Two hydraulic cylinders tilt the mast of a forklift, and a pin joins each of their ends to a lug. Design that pin; 800 are needed a year.

Measured along the pin from the clevis's outer face, positive outward:
- clevis from 0 to -46, bored 25.02, with a 23 mm gap in its middle;
- in the gap, a spherical bearing of 25 bore and 20 width;
- free room: 37 outside, 10 inside. Beyond the 37 stands the frame's plate, with a window of 62 x 56 through which the pin goes in and out once the side panel is off.

Two M6 threads in the clevis's outer face, 22 from the pin's axis and 12 to either side, are there to secure it. The pin must neither wander nor turn. It can be reached only from outside, and mechanics change bearings on site. The cylinder pushes with up to 27.5 kN at full pressure, and the joint swings by a few degrees.

The pin is loaded in double shear and, since the bearing has play in its gap, in bending too. At 24.96 mm diameter the shear is 27.5 kN / (2 x 489 mm2) = 28 MPa. Bending is 13.75 kN x 12.25 mm / 1,527 mm3 = 110 MPa. Turned 42CrMo4 carries that easily and wears better than mild steel.

It is 60 mm long: 2 beyond the clevis inside and 12 outside. The outer end has a slot 5.4 wide, milled across one side only, for a 5 mm keeper plate on the two M6 threads. The plate's straight edge lies in the slot and stops the pin from sliding. In a groove turned all round, only friction would resist rotation, and the clevis would wear; so the slot has a flat floor, 9.2 mm from the axis. The keeper's straight edge stands 9.3 mm from the axis, and its 6.6 mm holes let it shift by 0.3 mm on the M6 screws: pushed against the flat before they are tightened, it keeps the pin from turning.

The slot starts only 0.2 mm inside the clevis's face, so it takes next to nothing from the loaded length. A slim chamfer on the inner end finds the bearing's bore.

CAD program (FreeCAD, mm):

```python
"""Tilt pin."""

import FreeCAD as App
import Part
from FreeCAD import Vector

FORK_END_W = 46
TILT_BEARING = (25, 42, 20, 16, 35.5)
PIN_KEEPER_T = 5


def turned(profile):
    """Revolves (radius, height) points about the z axis."""
    points = [Vector(r, 0, z) for r, z in profile]
    section = Part.Face(Part.makePolygon(points + points[:1]))
    return section.revolve(Vector(0, 0, 0), Vector(0, 0, 1), 360)


def slot(flat, z, width):
    """Milled across the +x side only, where the keeper lies."""
    return Part.makeBox(50, 100, width, Vector(flat, -50, z))


TILT_PIN_R, TILT_PIN_ENDS = TILT_BEARING[0] / 2 - 0.02, (-FORK_END_W - 2, PIN_KEEPER_T + 7)  # z = 0 is the outer face of the clevis
TILT_PIN_OUTSIDE = [(TILT_PIN_R - 1, TILT_PIN_ENDS[0]), (TILT_PIN_R, TILT_PIN_ENDS[0] + 1.5), (TILT_PIN_R, TILT_PIN_ENDS[1] - 1), (TILT_PIN_R - 1, TILT_PIN_ENDS[1])]
TILT_PIN_SLOT = (9.2, -0.2, PIN_KEEPER_T + 0.4)  # flat floor from the axis, start, width

pin = turned([(0, TILT_PIN_ENDS[0]), *TILT_PIN_OUTSIDE, (0, TILT_PIN_ENDS[1])])
result = pin.cut(slot(*TILT_PIN_SLOT))
Part.show(result)
```
